- Passes the push of eight springs to the outer ring of a spindle's rear bearing
- Datum: the bearing's front face; distances run away from the bearing
- Bearing: outer ring 23.8 to 28 mm across; inner ring, up to 19.2 mm, turns at 40,000 rpm
- Springs: ends at 3, 2.5 mm outside, on a 23.6 mm circle, 147 N in total
- A fixed sleeve end at 3.1, 19.2 to 27.95 mm across, stops the ring under overload
- Rotating spacer through the middle: 19 mm outside
- Housing bore: 28.006 mm. The ring must slide in it as the shaft warms.
- Greased surroundings, no coolant
- 1,500 a year

Eight separate springs need one flat piece in front of them, or each would press on its own spot of the bearing. The ring is 3 mm thick and 27.95 mm outside, which leaves 0.056 mm of play to slide in the housing.

It must push the outer ring and nothing else. A recess 24.4 mm across and 1 mm deep on the bearing side clears the turning inner ring, and the 19.4 mm bore stands 0.2 mm off the spacer. The springs press at 23.6 mm, just inside the supporting land, so the 2 mm web behind the recess hardly bends.

Spring ends would mark soft steel, so I use 100Cr6, turned and hardened to 58 HRC. The faces are then ground parallel, to load the bearing evenly.

CAD program (build123d, mm):

```python
"""Thrust ring."""

from build123d import *

EDGE = 0.2
REAR_D = 28
THRUST_BORE, THRUST_T = 19.4, 3
SLEEVE_D = REAR_D - 0.05
REAR_RECESS_D = 24.4
RECESS_L = 1


def section(*corners):
    """The half section of a round piece, from (diameter, z) corners."""
    with BuildSketch(Plane.XZ) as sketch:
        with BuildLine():
            Polyline([(d / 2, z) for d, z in corners], close=True)
        make_face()
    return sketch.sketch


def land(d, start, end, front=0, back=0):
    """The corners of one diameter with its chamfers; negative chamfers open a bore."""
    first = [(d - 2 * front, start), (d, start + abs(front))] if front else [(d, start)]
    last = [(d, end - abs(back)), (d - 2 * back, end)] if back else [(d, end)]
    return first + last


def to_axis(corners):
    """The half section between an outline and the axis."""
    return section((0, corners[0][1]), *corners, (0, corners[-1][1]))


with BuildPart() as ring:
    revolve(to_axis(land(SLEEVE_D, 0, THRUST_T, front=EDGE)), Axis.Z)
    revolve(to_axis(land(REAR_RECESS_D, 0, RECESS_L) + land(THRUST_BORE, RECESS_L, THRUST_T)), Axis.Z, mode=Mode.SUBTRACT)

result = ring.part
```
